A nut on the end of a pump shaft clamps a row of impellers. This piece passes the nut's force to the first impeller. The datum is the front face of that impeller's hub, measured toward the nut.
- Hub: 1 mm sheet, backed by a spacer of 16 mm outside and 12.1 mm bore.
- Shaft: 12 mm diameter up to 2 mm from the datum, then 8 mm with an M8 thread, ending at 18.8 mm.
- On the nut side: a spring washer 8.1 × 14.8 × 2 mm and a nut 6.8 mm high.
- Clamping force: 6.3 kN, all of it into the hub and none onto the shaft's step.
- Water flows round it into the impeller.
- Clean water to 60 °C. One a pump, 20,000 a year.

The shaft's 12 mm part stands 2 mm proud of the hub, so a flat washer would land on the step and clamp nothing. I turn a small cup from 304 bar instead. Its 12.1 mm counterbore is 3 mm deep and swallows the step with 1 mm to spare.

The outside is 16 mm and the open end has the same ring shape as the spacer behind the hub, so the thin sheet is squeezed squarely between the two. That ring has 86 mm² of section and carries 6.3 kN at 73 MPa.

The floor is 4 mm thick, with an 8.5 mm hole for the thread, and gives the spring washer a full seat. At 7 mm overall, the nut still has its whole height on the thread, with 3 mm of shaft showing.

CAD program (FreeCAD, mm):

```python
"""End ring.

z = 0 is the face under the spring washer, and z runs toward the impeller.
The open end meets the hub, the brief's datum, at z = 7.
"""

import FreeCAD as App
import Part
from FreeCAD import Vector

SPACER_D = 16
SPACER_BORE = 12.1
END_RING_L, END_RING_FLOOR, END_RING_HOLE = 7, 4, 8.5

end_ring = Part.makeCylinder(SPACER_D / 2, END_RING_L)
hole = Part.makeCylinder(END_RING_HOLE / 2, END_RING_L + 2, Vector(0, 0, -1))
counterbore = Part.makeCylinder(
    SPACER_BORE / 2, END_RING_L - END_RING_FLOOR + 1, Vector(0, 0, END_RING_FLOOR)
)
end_ring = end_ring.cut(hole).cut(counterbore)

result = end_ring
Part.show(result)
```
